A rack rail for a UPS is set to length by sliding its rear half in and out of a fixed front channel. Design the rear half.

Measure from the rear post's front face, mid-height, and the front channel's flat outer face.

1. The front channel's cavity is 78 mm high and 2 to 8 mm from its flat face, with edges rounded to 3 mm. Its web is plain. Its lips leave 61 mm open.
2. It covers 31 to 696 mm from the post when closed, and moves 300 mm away.
3. An M4 screw in it, 91 mm from the post when closed and 24.5 mm above mid-height, reaches in to 5 mm from the flat face. It must stop the travel at both ends, against 250 N.
4. Sliding takes 5 to 50 N, and the length stays as set. The halves must touch electrically.
5. The post needs four self-clinching M5 nuts (shank 6.4 mm), 18 mm from the flat face, at ±6.35 and ±22.225 mm.
6. Load: 294 N down, 125 N sideways.
7. Indoor, sometimes damp; 20,000 a year.

To fill the cavity with 0.3 mm of play all round, the rail is a web with open hems, 77.4 mm high and 5.4 mm deep. I use 1.5 mm galvanised DX51D; the hems' 1.2 mm inside radius is 0.8 of the thickness, which spares the zinc. At 694 mm long it keeps 363 mm of overlap when fully out.

One lip carries two ears, 12 mm long and 5 mm high, with 304 mm between them. With the 4 mm screw in that gap, the stroke is 300 mm.

Drag comes from two tongues cut in the web, 18 mm wide and 50 mm from root to dimple. Their 1.4 mm dimples press on the front channel's web with an estimated 16 N each, for about 13 N of drag at a friction of 0.2, and they carry the electrical contact. Both stay inside the overlap over the whole stroke.

The end flange has 6.4 mm holes (+0.08/0) for the nuts, as nut catalogues ask; at 6.35 mm they would be 0.05 mm too small for the shanks to enter. The lips are cut back at the tail as a lead-in. One progressive die forms everything.

CAD program (CadQuery, mm):

```python
"""Inner rail."""

from math import atan2, cos, degrees, radians, sin
import cadquery as cq

RACK_UNIT = 44.45
RACK_GAP = 12.7
HOLES = (-RACK_UNIT / 2, -RACK_GAP / 2, RACK_GAP / 2, RACK_UNIT / 2)
HOLE_COLUMN = 18
NUT_HOLE = 6.4  # +0.08/0, so that the nut's shank enters
BEND_RATIO = 0.8  # inside radius over thickness
CORNER_R = 1
CLOSED_LENGTH = 700
SHOWING = 31  # of the inner rail, when closed
STROKE = 300  # for posts 700 to 1000 apart
PLAY = 0.3  # a side, between the hems
TAIL_ROOM, TAIL_CUT = 6, 5  # from the inner rail's tail to the outer flange's face; the lead-in on its lips
WEB = 72  # the flat between the hems, alike in both rails
FLANGE_W, FLANGE_R = 25, 4
HEM_START, RELIEF_W, RELIEF_PAST = 8.5, 2.5, 2  # the relief between flange and hem
OUTER_T, INNER_T = 2, 1.5  # sheet gauges
LENGTH = CLOSED_LENGTH - TAIL_ROOM
HEM_R = BEND_RATIO * INNER_T
LIP = 8.5
FLANGE_H = 75
RELIEF_FLARE = 2.5
INSET = OUTER_T + PLAY
STOP_SIDE = 1
STOP_AT = 60
STOP_D = 4
EAR_W, EAR_H = 12, 5
EARS = [(SHOWING + STOP_AT + y, EAR_W, EAR_H, CORNER_R) for y in (-STOP_D / 2 - EAR_W, STOP_D / 2 + STROKE)]
TONGUE_X, TONGUE_YS = 16.5, (440, 620)  # the dimples' places, always within the overlap
TONGUE_W, TONGUE_L, TONGUE_TIP = 18, 50, 7  # its length runs from the dimple to the root
SLOT_W, SLOT_R = 2, 0.8  # round each tongue
DIMPLE_D, DIMPLE_H = 3, 1.4
TONGUE_FLEX = degrees(atan2(DIMPLE_H - PLAY, TONGUE_L + DIMPLE_D / 2))


def web_edge():
    """One side of a web, from the flange's bend through the relief to the start of the hem."""
    floor, flank = WEB / 2 - RELIEF_PAST, HEM_START - RELIEF_W
    return [(FLANGE_H / 2, flank - RELIEF_FLARE, CORNER_R), (floor, flank, CORNER_R), (floor, HEM_START, CORNER_R)]


def lip_edge(teeth):
    """A lip's free edge as (reach from the hem, y, radius), with its teeth (y, width, height, radius)."""
    edge = [(LIP, HEM_START, CORNER_R)]
    for y, w, h, r in teeth:
        edge += [(LIP, y, CORNER_R), (LIP + h, y, r), (LIP + h, y + w, r), (LIP, y + w, CORNER_R)]
    return edge + [(LIP, LENGTH - TAIL_CUT, CORNER_R), (LIP - TAIL_CUT, LENGTH, CORNER_R)]


def tongue_slot(y):
    """The U that frees a spring tongue; its root lies toward the tail."""
    tip, end = y - TONGUE_TIP, y + TONGUE_L + SLOT_R

    def side(way):
        near, far = TONGUE_X + way * TONGUE_W / 2, TONGUE_X + way * (TONGUE_W / 2 + SLOT_W)
        return [(near, tip, CORNER_R), (near, end, SLOT_R), (far, end, SLOT_R), (far, tip - SLOT_W, CORNER_R + SLOT_W)]
    return side(1) + side(-1)[::-1]


def flat(corners):
    """A sketch from its corners (u, v, radius)."""
    points = [(u, v) for u, v, _ in corners]
    sketch = cq.Sketch().polygon(points + points[:1])
    for u, v, r in corners:
        if r:
            sketch = sketch.reset().vertices(cq.selectors.NearestToPointSelector((u, v, 0))).fillet(r)
    return sketch.reset()


def tab(u, width, root, tip, radius=CORNER_R):
    """A sketch that reaches from v = root to v = tip, with its two free corners rounded."""
    return flat([(u, root, 0), (u + width, root, 0), (u + width, tip, radius), (u, tip, radius)])


def bend(workplane, centre, radius, t, start, angle, length):
    """A bend in sheet t thick, drawn about its centre and carried along the workplane's normal."""
    def at(r, turn):
        a = radians(start + turn)
        return centre[0] + r * cos(a), centre[1] + r * sin(a)

    return (
        workplane.moveTo(*at(radius, 0))
        .threePointArc(at(radius, angle / 2), at(radius, angle))
        .lineTo(*at(radius + t, angle))
        .threePointArc(at(radius + t, angle / 2), at(radius + t, 0))
        .close()
        .extrude(length)
    )


def channel(teeth):
    """A web with two open hems and an end flange: x up from mid-height, y from the flange's face,
    z from this rail's own flat face, which lies INSET (2.3) in from the front channel's."""
    root = INNER_T + HEM_R
    # web
    edge = [(FLANGE_H / 2, root, 0), *web_edge(), (WEB / 2, HEM_START, 0), (WEB / 2, LENGTH, 0)]
    outline = edge + [(-x, y, r) for x, y, r in reversed(edge)]
    body = cq.Workplane("XY").placeSketch(flat(outline)).extrude(INNER_T)

    for side in (-1, 1):  # hems and their lips
        hem = bend(cq.Workplane("XZ", origin=(0, LENGTH, 0)), (side * WEB / 2, root), HEM_R, INNER_T,
                   -90, side * 180, LENGTH - HEM_START)
        edge = [(0, HEM_START, 0), *lip_edge(teeth if side == STOP_SIDE else []), (0, LENGTH, 0)]
        lip = (
            cq.Workplane("XY", origin=(0, 0, INNER_T + 2 * HEM_R))
            .placeSketch(flat([(side * (WEB / 2 - reach), y, r) for reach, y, r in edge]))
            .extrude(INNER_T)
        )
        body = body.union(hem).union(lip)

    body = body.union(bend(cq.Workplane("YZ", origin=(-FLANGE_H / 2, 0, 0)), (root, root), HEM_R, INNER_T, 180, 90, FLANGE_H))
    # flange
    face = (
        tab(-FLANGE_H / 2, FLANGE_H, root, FLANGE_W - INSET, FLANGE_R)
        .push([(x, HOLE_COLUMN - INSET) for x in HOLES])
        .circle(NUT_HOLE / 2, mode="s")
        .reset()
    )
    return body.union(cq.Workplane("XZ").placeSketch(face).extrude(-INNER_T))


def spring_tongue():
    """From its root at the origin toward -y, with the dimple on its underside"""
    dimple = cq.Solid.makeCone(DIMPLE_D / 2, DIMPLE_D / 2 + DIMPLE_H, DIMPLE_H, pnt=cq.Vector(0, -TONGUE_L, -DIMPLE_H))
    return (
        cq.Workplane("XY")
        .placeSketch(tab(-TONGUE_W / 2, TONGUE_W, 0, -TONGUE_L - TONGUE_TIP))
        .extrude(INNER_T)
        .union(cq.Workplane(obj=dimple))
        .cut(cq.Workplane(obj=dimple.translate(cq.Vector(0, 0, INNER_T))))
    )


part = channel(EARS)
for y in TONGUE_YS:  # each tongue is drawn as it sits, pushed aside by the outer web
    slot = cq.Workplane("XY").placeSketch(flat(tongue_slot(y))).extrude(INNER_T)
    window = cq.Workplane("XY", origin=(TONGUE_X, y - TONGUE_TIP, 0)).box(
        TONGUE_W, TONGUE_L + TONGUE_TIP, INNER_T, centered=(True, False, False)
    )
    tongue = spring_tongue().rotate((0, 0, 0), (1, 0, 0), -TONGUE_FLEX).translate((TONGUE_X, y + TONGUE_L, 0))
    part = part.cut(slot).cut(window).union(tongue)

result = part
```
